We need 2,000 covers a year for the nose of a dusty, splashed spindle. The cover closes the body, holds the front bearings in and gives the shaft seal its running face. Measure from the cover's outer face, in mm rearwards.

The body is 40 across and must draw through a 40 mm clamp, cover included. It starts at 2.5, has an M35 x 1 female thread to 12, and narrows to a 32 bore by 14. The bearing's outer ring, 32 outside and 28 inside at its face, lies at 16.5; the set may be up to 0.5 narrower. It must be clamped, and passes on 40 N of thrust.

Inside turn a 14.52 shaft, a 25 lock nut from 8.5 to 16.5, and a collar flush with the outer face, 24.4 across there and 23.4 at 4.5. A rubber lip, up to 21.5 across, runs on a flat face at 6.5.

Clamping the bearing comes first, so the flange must never seat. It is 1.9 thick, which leaves a 0.6 mm seam to the body, and still 0.1 with the narrowest bearing set. The seam stays open, and a dry thread would let splashes creep in and could work loose. So the cover's thread is coated with low-strength thread sealant at assembly, which a pin spanner still undoes. Coated there, and not in the body, it sheds its surplus into the seam, away from the bearing. The nose, 31.9 outside and 28.4 inside, reaches the outer ring and clears the lock nut.

The recess is 25 across at the face and 23.5 at its floor. That keeps 0.3 mm round the collar and lets dirt fly outwards. The floor is the lip's running face, on a wall 1.5 mm thick whose 15.1 bore clears the shaft.

I turn it from stainless 303, which cuts freely, and passivate it against splashes. The flange is 39.7 across, to pass the clamp. Four 2.5 mm holes, 2 deep, take a pin spanner. Their 29.3 circle lies midway between recess and thread relief, with 0.9 mm of metal on each side.

The model, in build123d:

```python
"""Front cover."""

from build123d import *

BODY_D = 40
END_D = BODY_D - 0.3  # the flange passes freely through the 40 mm clamp
EDGE = 0.3  # broken edge
LEAD_IN = 0.6  # chamfer at the start of a fine thread
LABYRINTH_GAP = 0.3
V_RING_W = 4.5
COLLAR_BORE = 14.5
COLLAR_WEB = 2
SEAL_FACE_AT, SEAL_WALL = COLLAR_WEB + V_RING_W, 1.5
RECESS_D, RECESS_FLOOR_D = 25, 23.5  # recess and collar widen outward, and so throw dirt back out
LOCK_W = 8
LOCK_AT = SEAL_FACE_AT + SEAL_WALL + 0.5
FRONT_AT = LOCK_AT + LOCK_W
RELIEF_W = 2
COVER_FLANGE, COVER_CHAMFER = 1.9, 0.6
COVER_THREAD = 35  # coated with low-strength thread sealant at assembly, as the flange never seats
COVER_THREAD_END = 11
COVER_RELIEF_D = 33.6
COVER_NOSE_D = 31.9
COVER_BORE, COVER_CHAMBER_D = COLLAR_BORE + 2 * LABYRINTH_GAP, 28.4
PIN_HOLES, PIN_HOLE_D, PIN_HOLE_DEEP = 4, 2.5, 2  # for a pin spanner
PIN_CIRCLE = (RECESS_D + COVER_RELIEF_D) / 2  # midway between recess and thread relief
BASE = (Align.CENTER, Align.CENTER, Align.MIN)


def section(*corners):
    """Half the section of a round piece, from its (diameter, z) corners."""
    return Face(Wire.make_polygon([(d / 2, 0, z) for d, z in corners]))


def ring(bore, outside, width, edge=0, z=0):
    with BuildPart() as part:
        revolve(section((bore, z), (outside, z), (outside, z + width), (bore, z + width)), Axis.Z)
        if edge:
            chamfer(part.edges().filter_by(GeomType.CIRCLE), edge)
    return part.part


wall_end = SEAL_FACE_AT + SEAL_WALL
with BuildPart() as cover:
    revolve(section(
        (RECESS_D, 0), (END_D - 2 * COVER_CHAMFER, 0), (END_D, COVER_CHAMFER), (END_D, COVER_FLANGE),
        (COVER_THREAD, COVER_FLANGE), (COVER_THREAD, COVER_THREAD_END - LEAD_IN),
        (COVER_THREAD - 2 * LEAD_IN, COVER_THREAD_END), (COVER_NOSE_D, COVER_THREAD_END),
        (COVER_NOSE_D, FRONT_AT - EDGE), (COVER_NOSE_D - 2 * EDGE, FRONT_AT), (COVER_CHAMBER_D, FRONT_AT),
        (COVER_CHAMBER_D, wall_end), (COVER_BORE, wall_end), (COVER_BORE, SEAL_FACE_AT), (RECESS_FLOOR_D, SEAL_FACE_AT)), Axis.Z)
    add(ring(COVER_RELIEF_D, BODY_D, RELIEF_W, z=COVER_FLANGE), mode=Mode.SUBTRACT)
    with PolarLocations(PIN_CIRCLE / 2, PIN_HOLES):
        Cylinder(PIN_HOLE_D / 2, PIN_HOLE_DEEP, align=BASE, mode=Mode.SUBTRACT)

result = cover.part
```
